On top of a trailer mover's hitch post, a 48.3 mm steel tube, goes a flat member onto which a removable tow-ball shoe slides. Datum is the tube's axis, with the shoe coming on from behind. The shoe covers 40 mm to each side of the axis. Its entry is 65 mm wide and 6.6 mm high, and it grips under the member's edges from 28 mm off the centre line outward. Its rear plate, at 40 mm behind the axis, has a 41 mm wide opening and must meet a stop. An 8 mm pin, 56 mm behind the axis, then locks the shoe through an eye and a lug below. The ball, 107 mm above the member, brings 3.1 kN sideways with 2.9 kN down. Other hitches will use the front end. 1,000 a year, outdoors.

The shoe's entry leaves room for a flat plate and little else, so this is 6 mm S355, laser-cut, welded to the tube and zinc-plated with it. At 64 mm wide it has 0.5 mm of play at each side and gives the shoe 4 mm of edge to hold.

Behind the tube the plate steps in from 64 to 36 mm. The shoulders, 39.7 mm from the axis, stop the shoe's rear plate, and the narrow ear passes through its opening. The ear has an 8.5 mm hole for the pin and a 12.5 mm radius round it.

Forward it reaches 97 mm and narrows to a rounded nose, which leaves a bare length for other hitches. A 14 mm hole sits over the tube.

Six millimetres is thin for this ball load. I expect the plate to be close to yield at the worst case, so it needs a load test.

The part in build123d (millimetres):

```python
"""Tongue."""

import math
from build123d import *

TONGUE_T = 6
TONGUE_WIDE = 64
TONGUE_NOSE = 97
TONGUE_SHOULDER = -40
TONGUE_HOLE = 14
PIN_S, PIN_HOLE, EAR_R, EAR_ROOT = -56, 8.5, 12.5, 18


def about_x(half):
    """The corners of the lower half, and their mirror image about the first axis."""
    return half + [(c[0], -c[1], *c[2:]) for c in reversed(half)]


def contour(corners, inset=0):
    """The face inside anticlockwise corners (x, y) or (x, y, radius), moved in by inset."""
    points, bends = [Vector(c[0], c[1]) for c in corners], []
    for k, corner in enumerate(corners):
        come, go = (points[k] - points[k - 1]).normalized(), (points[(k + 1) % len(points)] - points[k]).normalized()
        turn = math.atan2(come.cross(go).Z, come.dot(go))
        left = Vector(-come.Y - go.Y, come.X + go.X).normalized()
        at = points[k] + left * (inset / math.cos(turn / 2))
        r = max(corner[2] - inset * math.copysign(1, turn), 0.3) if len(corner) > 2 else 0
        reach = r * abs(math.tan(turn / 2))
        bends.append((at - come * reach, at + left * math.copysign(r / math.cos(turn / 2) - r, turn), at + go * reach))
    edges = []
    for before, (start, middle, end) in zip(bends[-1:] + bends, bends):
        if (start - before[2]).length > 1e-6:
            edges.append(Edge.make_line(before[2], start))
        if (end - start).length > 1e-6:
            edges.append(Edge.make_three_point_arc(start, middle, end))
    return Face(Wire(edges))


def eared(front):
    """An outline that ends at the back in the linch pin's ear; front is the lower half of the rest."""
    with BuildSketch() as outline:
        add(contour(about_x([(PIN_S - EAR_R, -EAR_R, EAR_R), *front])))
        with Locations((PIN_S, 0)):
            Circle(PIN_HOLE / 2, mode=Mode.SUBTRACT)
    return outline.sketch


side = TONGUE_WIDE / 2
with BuildPart() as tongue:
    with BuildSketch():
        add(eared([(PIN_S + 4, -EAR_R, 6), (TONGUE_SHOULDER + 0.3, -EAR_ROOT, 3), (TONGUE_SHOULDER + 0.3, -side, 2), (42, -side, 120), (TONGUE_NOSE, -19.5, 24)]))
        Circle(TONGUE_HOLE / 2, mode=Mode.SUBTRACT)
    extrude(amount=TONGUE_T)

result = tongue.part
```
